- Job: keep a welding robot's crash sensor electrically apart from the steel tool flange behind it, while centring one on the other. The welding voltage is up to 36 V.
- Datum: the flange's front face; angles from a common zero.
- Flange: recess 44 mm across, 3 mm deep, round a 26 mm hole.
- Sensor: flat rear face 80 mm across, bore 32 mm.
- Six M4 screws in insulating bushes of 5.5 mm diameter pass through on 70 mm from 30°. A 4 mm ceramic pin passes at radius 36, 12°.
- A 20 mm torch cable runs through the middle. A 2 mm sensor lead comes along it and must leave sideways, on the underside at 236°, between two screws.
- Load: 10 N m bending and 5.5 N m about the axis.
- 400 are needed each year.

Phenolic laminate insulates and stays stiff under clamped screws, so the joint does not creep loose as a soft plastic would. The ring is turned from rod, then grooved, drilled and reamed.

It centres both neighbours itself. A spigot of 43.96 mm, 2.5 mm long, enters the flange without touching bottom, and one of 31.96 mm, 3 mm long, enters the sensor. Between them is a disc 80 mm across and 7 mm thick, the full width of the sensor's face. The bore is 26 mm.

Seven millimetres leaves depth for the lead: a groove 4 mm wide runs outward across the rear face, 4 mm into the disc, with 3 mm of laminate left between lead and sensor. It passes nearly midway between two screw holes. The screw holes are 5.6 mm for the bushes, and the pin hole is reamed because the pin fixes the sensor's angle.

CAD program (build123d, mm):

```python
"""Insulating ring."""

import math
from collections import namedtuple
from build123d import *

Holes = namedtuple("Holes", "face spots d depth kind")  # kind: clear, flat (a counterbore), reamed, tapped (blind) or threaded (right through)
Notch = namedtuple("Notch", "face start end depth")  # a milled groove: the run of its cutter's centre


def plan(z):
    return Plane.XY.offset(z)


def facing(way, x=0, y=0, z=0):
    """A plane at that point whose normal is "+X", "-Y" and so on."""
    normal = [(1 if way[0] == "+" else -1) * (way[1] == axis) for axis in "XYZ"]
    return Plane((x, y, z), x_dir=(0, 1, 0) if way[1] == "X" else (1, 0, 0), z_dir=normal)


def polar(r, angle):
    return r * math.cos(math.radians(angle)), r * math.sin(math.radians(angle))


def ring(pcd, count, start=0):
    return [polar(pcd / 2, start + 360 * k / count) for k in range(count)]


def stepped(outside, inside=(), start=0, edge=0.5):
    """The half section (diameter, z) of a round piece from steps (diameter, up to z), with its outer corners chamfered."""
    def run(steps):
        return [point for (d, z), (_, last) in zip(steps, [(0, start), *steps]) for point in ((d, last), (d, z))]

    corners, section = [Vector(d / 2, z) for d, z in run(outside) + run(inside or [(0, outside[-1][1])])[::-1]], []
    for before, here, after in zip(corners[-1:] + corners[:-1], corners, corners[1:] + corners[:1]):
        a, b = before - here, after - here
        c = min(edge, 0.4 * a.length, 0.4 * b.length)
        section += [here + a.normalized() * c, here + b.normalized() * c] if c and here.X and b.cross(a).Z > 0 else [here]
    return [(round(2 * p.X, 3), round(p.Y, 3)) for p in section]


PLAY = 0.04
PITCH = {3: 0.5, 4: 0.7, 5: 0.8, 6: 1, 8: 1.25, 10: 1.5, 12: 1.75, 16: 2}
NOTCH_W = 4
REGISTER = 2.5
INSULATOR_T = 7
TOOL_SPOTS, TOOL_PIN = ring(70, 6, 30), polar(36, 12)
TOOL_PILOT = 44
SENSOR_PILOT = 32
INSULATOR = stepped([(TOOL_PILOT - PLAY, 0), (80, INSULATOR_T), (SENSOR_PILOT - PLAY, INSULATOR_T + 3)], [(26, INSULATOR_T + 3)], -2.5)
SENSOR_FACETS = 16
SENSOR_LEAD_ANGLE, LEAD_WAY_DEPTH = 10.5 * 360 / SENSOR_FACETS, 4  # the sensor's lead leaves by a groove in the insulating ring and plugs into a facet underneath
SCREW_BUSH_D = 5.5


def outline(arcs, inset=0):
    """The face inside arcs (centre x, centre y, radius) that are joined by their tangents, anticlockwise; a negative radius is hollow."""
    arcs = [(Vector(x, y), r - inset) for x, y, r in arcs]
    if len(arcs) == 1:
        return Face(Wire.make_circle(arcs[0][1], Plane(arcs[0][0])))
    runs, edges = [], []
    for (a, ra), (b, rb) in zip(arcs, arcs[1:] + arcs[:1]):
        normal = (b - a).normalized().rotate(Axis.Z, -math.degrees(math.acos((ra - rb) / (b - a).length)))
        runs.append((a + normal * ra, b + normal * rb))
    for (p, q), (following, _) in zip(runs, runs[1:] + runs[:1]):
        edges += [Edge.make_line(p, q), Edge.make_tangent_arc(q, q - p, following)]
    return Face(Wire(edges))


def prism(view, arcs, start, end, inset=0, mode=Mode.ADD):
    way = view(end).origin - view(start).origin
    extrude(view(start) * outline(arcs, inset), way.length, way.normalized(), mode=mode)


def turned(section, plane=Plane.XY, angle=360, mode=Mode.ADD):
    """A revolve of corners (diameter, height) or (diameter, height, radius) about the plane's normal."""
    corners = [(plane.from_local_coords((d / 2, 0, h)), radius) for d, h, *radius in section]
    half = Face(Wire.make_polygon([corner for corner, _ in corners]))
    for corner, radius in corners:
        half = half.fillet_2d(*radius, half.vertices().sort_by_distance(corner)[:1]) if radius else half
    revolve(half, Axis(plane.origin, plane.z_dir), angle, mode=mode)


def pilot(holes):
    """The drill that starts these holes, and how deep its full diameter goes."""
    if holes.kind in ("clear", "flat"):
        return holes.d, holes.depth + (holes.kind == "clear")
    if holes.kind == "reamed":
        return holes.d - 0.2, holes.depth + 1
    return round(holes.d - PITCH[holes.d] + 0.01, 1), holes.depth + (3 * PITCH[holes.d] if holes.kind == "tapped" else 2.5 * PITCH[holes.d])


def drill(*patterns):
    for holes in patterns:
        core, deep = pilot(holes)
        full = holes.depth + 2 * PITCH[holes.d] if holes.kind == "threaded" else holes.depth
        section = [(0, 0.01), (holes.d, 0.01), *[(holes.d, -full), (core, -full)] * (core != holes.d), (core, -deep), (0, -deep - 0.18 * core * (holes.kind != "flat"))]
        tool = Solid.revolve(Face(Wire.make_polygon([(d / 2, 0, z) for d, z in section])), 360, Axis.Z)
        add([holes.face * Pos(spot) * tool for spot in holes.spots], mode=Mode.SUBTRACT)


def notch(*marks):
    for face, start, end, depth in marks:
        prism(face.offset, [(*start, NOTCH_W / 2), (*end, NOTCH_W / 2)], 1, -depth, mode=Mode.SUBTRACT)


INSULATOR_HOLES = [Holes(plan(INSULATOR_T), TOOL_SPOTS, SCREW_BUSH_D + 0.1, INSULATOR_T, "clear"), Holes(plan(INSULATOR_T), [TOOL_PIN], 4, INSULATOR_T + 1, "reamed")]
LEAD_WAY = Notch(facing("-Z", z=-REGISTER), polar(10, -SENSOR_LEAD_ANGLE), polar(43, -SENSOR_LEAD_ANGLE), REGISTER + LEAD_WAY_DEPTH)

with BuildPart() as insulator:
    turned(INSULATOR)
    drill(*INSULATOR_HOLES)
    notch(LEAD_WAY)

result = insulator.part
```
